Each switch has eight of these, so 160,000 a year. The part clamps a wire and carries a fixed contact. Measure from the screw's centre on the wiring face, y away from the case's middle, depth into the case.

An M3.5 screw with a 6.5 mm square washer clamps wires up to 2.5 mm² solid, beside the screw. The contact is a bought rivet with a 2 mm shank. It must sit 5.9 mm deep, on a face at y −6.8 that looks away from the screw. The case's end wall is at y −5.3 and its floor 10 mm deep; a 5.1 mm hole is free under the screw. The end wall's edge under the flat is bevelled 1.2 mm at 45° to clear a bend, and a recess in the wall, 3.5 mm wide and 0.7 mm deep, takes the rivet's closed tail. Lid ribs begin 3.6 mm either side of centre and can hold the part down. The next terminal is 11 mm away. Contact force is about 1 N; 240 V, 3 A.

At 160,000 a year a progressive die pays, and brass C260 conducts and bends well and can be tapped. One strip 1.5 mm thick is bent into an L: a flat under the screw and a leg that stands against the case wall.

The flat is 7.2 mm wide. That leaves (7.2 − 3.5) / 2 = 1.85 mm beside the screw, enough for a 1.78 mm solid core. The strip alone would hold only two and a half threads, so a collar is drawn out 1.4 mm; 2.9 mm of thread gives nearly five turns.

The leg reaches 9.9 mm deep, just short of the floor, and has a 2.1 mm hole for the rivet at 5.9 mm. The bend is 1.2 mm inside. Two small wings widen the flat to 8.4 mm over 5 mm of length, so that the lid's ribs hold it down while the screw is turned.

The model, in FreeCAD:

```python
"""Terminal. About its screw, lying on its face; the contact leg stands up."""

import FreeCAD as App
import Part
from FreeCAD import Vector

CASE_H = 10
POLE_Y = 14.3
CHAMBER_Y = 9
CONTACT_Z = 5.6
TERMINAL_T, TERMINAL_W, TERMINAL_END, TERMINAL_LEG, BEND_R = 1.5, 7.2, 3.6, 9.9, 1.2
WING_W, WING_L = 8.4, 5
TERMINAL_SCREW = 3.5
COLLAR_H = 1.4
TERMINAL_Z = CASE_H + TERMINAL_T  # face of the terminals, and of the lid between them
TIP_HOLE = 2.1


def nearest_edge(shape, point):
    return min(shape.Edges, key=lambda e: e.CenterOfMass.distanceToPoint(point))


inner = CHAMBER_Y - POLE_Y
profile = [(TERMINAL_END, 0), (TERMINAL_END, TERMINAL_T), (inner, TERMINAL_T), (inner, TERMINAL_LEG),
           (inner - TERMINAL_T, TERMINAL_LEG), (inner - TERMINAL_T, 0)]
points = [Vector(-TERMINAL_W / 2, y, z) for y, z in profile]
terminal = Part.Face(Part.makePolygon(points + points[:1])).extrude(Vector(TERMINAL_W, 0, 0))
terminal = terminal.makeFillet(BEND_R, [nearest_edge(terminal, Vector(0, inner, TERMINAL_T))])
terminal = terminal.makeFillet(BEND_R + TERMINAL_T, [nearest_edge(terminal, Vector(0, inner - TERMINAL_T, 0))])

wings = Part.makeBox(WING_W, WING_L, TERMINAL_T, Vector(-WING_W / 2, -WING_L / 2, 0))  # under the lid's barriers
collar = Part.makeCylinder((TERMINAL_SCREW + TERMINAL_T) / 2, TERMINAL_T + COLLAR_H)
screw_hole = Part.makeCylinder(TERMINAL_SCREW / 2, 2 * (TERMINAL_T + COLLAR_H), Vector(0, 0, -TERMINAL_T))
tip_hole = Part.makeCylinder(
    TIP_HOLE / 2, 2 * TERMINAL_T, Vector(0, inner, TERMINAL_Z - CONTACT_Z), Vector(0, -1, 0)
)

result = terminal.multiFuse([wings, collar]).cut(screw_hole).cut(tip_hole).removeSplitter()
Part.show(result)
```
